A small gearmotor with a lead screw moves the console's pedal tray. Hang it under the base plate.

The plate is 25 mm thick, with two 6.6 mm holes 28 mm apart, square to the screw. The screw's axis runs level, 27 mm below the plate and midway between the holes. The motor's face stands 7 mm in front of the holes' line. The motor is 34 mm across, with a 16 mm pilot 2 mm high, and three M3 threads, 8 deep, on a 26 mm circle, one of them at the top. Its 12 mm screw runs rearward from the face, through your part.

The screw pushes and pulls with up to 400 N. Keep everything within 33 mm below the axis, for floor clearance. The space is dry, but not clean. 60 a year.

The motor's face is upright and the plate level, 27 mm above its axis. A plain block, 44 mm wide, 47 mm high and 14 mm thick, joins the two without a bend or a weld. It is milled from 6061-T6.

Its top takes two M6 threads, 15 mm deep, in the middle of the thickness; bolts come down through the base plate. The 400 N act 27 mm below it: 10.8 N m. The block tips about an edge 7 mm from the bolts, so each bolt is pulled with about 770 N, which M6 bears easily. A thinner block would raise that pull.

A 16 mm bore centres the motor's pilot and lets the screw pass. The three M3 holes are counterbored to half the thickness, so M3x12 screws reach 5 mm into the motor and their heads stay below the surface. The block ends 20 mm below the axis, with its lower corners rounded by 12 mm.

The model, in CadQuery:

```python
"""Tray motor bracket. The origin lies on the screw's axis, in the plane of the motor's face; y points up to the base plate, and z rearward along the screw."""

import cadquery as cq

CLEARANCE = {2: 2.4, 2.5: 2.9, 3: 3.4, 4: 4.5, 5: 5.5, 6: 6.6, 8: 9, 10: 11}
COUNTERBORE = {2: 4.3, 3: 6.5, 4: 7.5, 5: 9.5, 6: 11, 8: 14, 10: 18}
FRAME_Z = 105
TRAY_SCREW_Z = 78

top = FRAME_Z - TRAY_SCREW_Z

result = (
    cq.Workplane("XY")
    .polyline([(-22, -20), (22, -20), (22, top), (-22, top)])
    .close()
    .extrude(14)
    .edges("|Z")
    .edges("<Y")
    .fillet(12)
)

result = (
    result.copyWorkplane(cq.Workplane("XY", origin=(0, 0, 14)))
    .hole(16)
    .polarArray(13, 90, 360, 3)
    .cboreHole(CLEARANCE[3], COUNTERBORE[3], 7)
)

result = (
    result.copyWorkplane(cq.Workplane("XZ", origin=(0, top, 0)))
    .pushPoints([(-14, 7), (14, 7)])
    .circle(6 / 2)
    .cutBlind(15)
)
```
